Design the light-carrying strand of a stretch sensor for a soft finger. Light goes out along one leg, turns round and comes back along the other; the loss tells how far the finger has bent.

Measure x from the finger's socket, in mm. An LED and a photodiode, both 3 mm in diameter, sit side by side with their axes 9.4 apart and their lens tips at x = -6.5. They sit in round pockets 2.7 across. The legs keep that spacing, and the turn starts at x = 41.5.

The complete sensor is 3 mm square from x = -3 onward. Opaque silicone of lower refractive index surrounds your strand and needs at least 0.8 mm on every side along that length.

The strand lengthens by about 55% along the 33 mm that bend, and must return. Indoor use. We build 20 a year.

A strand that stretches by half and still carries light has to be a clear rubber. I choose polyurethane, poured into the silicone channel, so it fills the groove without an air gap.

The section is 1 × 1 mm. In a 3 mm sensor that leaves 1 mm of cladding at each side. It sits 0.2 mm above the middle, which gives 1.2 mm below and 0.8 mm above.

At each lens the strand widens to 1.9 mm square, which gathers 3.6 times the area of the leg. Its diagonal is 2.69 mm, so the square just fits within the 2.7 mm pocket. It tapers to 1 mm over 3.5 mm, ending at x = -3 before the finger starts to bend.

The turn is a plain half circle of 4.7 mm radius, the widest that joins two legs 9.4 mm apart without a bulge. It is cast in that shape, so the turn has no strain at rest.

The part in CadQuery (millimetres):

```python
"""Short finger upper core."""

import cadquery as cq

ROOT = 10  # length of rubber inside the socket
LEAD = 6  # straight length from the socket to the first band
BAND_PITCH = 3
ROOT_PLATE_T = 0.8
SHORT_FINGER = 11  # bands
TOP_Y, TOP_Z = 4.7, 3.3
GUIDE, CORE, LID = 3, 1, 0.8  # the lid is thinner than the floor
CORE_LIFT = (GUIDE - CORE) / 2 - LID
FUNNEL = 1.9  # the core widens to meet the lens
END_L = 7
LOOP_RUN = 2.5  # from the last band to the top and the middle loop
LAMP_L = 4.3
POCKET_L = LAMP_L - ROOT_PLATE_T


def band_x(bands):
    return LEAD + bands * BAND_PITCH


def guide_run(bands):
    """Both legs and the loop, between the thicker ends."""
    start, bend = END_L - ROOT, band_x(bands) + LOOP_RUN
    outer, inner = TOP_Y + CORE / 2, TOP_Y - CORE / 2
    return (
        cq.Workplane("XY", origin=(0, 0, TOP_Z + CORE_LIFT - CORE / 2))
        .moveTo(start, outer)
        .lineTo(bend, outer)
        .threePointArc((bend + outer, 0), (bend, -outer))
        .lineTo(start, -outer)
        .lineTo(start, -inner)
        .lineTo(bend, -inner)
        .threePointArc((bend + inner, 0), (bend, inner))
        .lineTo(start, inner)
        .close()
        .extrude(CORE)
    )


def funnel(side):
    """From each lens to its leg."""
    return (
        cq.Workplane("YZ", origin=(POCKET_L - ROOT, side * TOP_Y, TOP_Z))
        .rect(FUNNEL, FUNNEL)
        .workplane(offset=END_L - POCKET_L)
        .center(0, CORE_LIFT)
        .rect(CORE, CORE)
        .loft(ruled=True)
    )


def guide_core(bands):
    """Clear polyurethane rubber,"""
    return guide_run(bands).union(funnel(1)).union(funnel(-1))


result = guide_core(SHORT_FINGER)
```
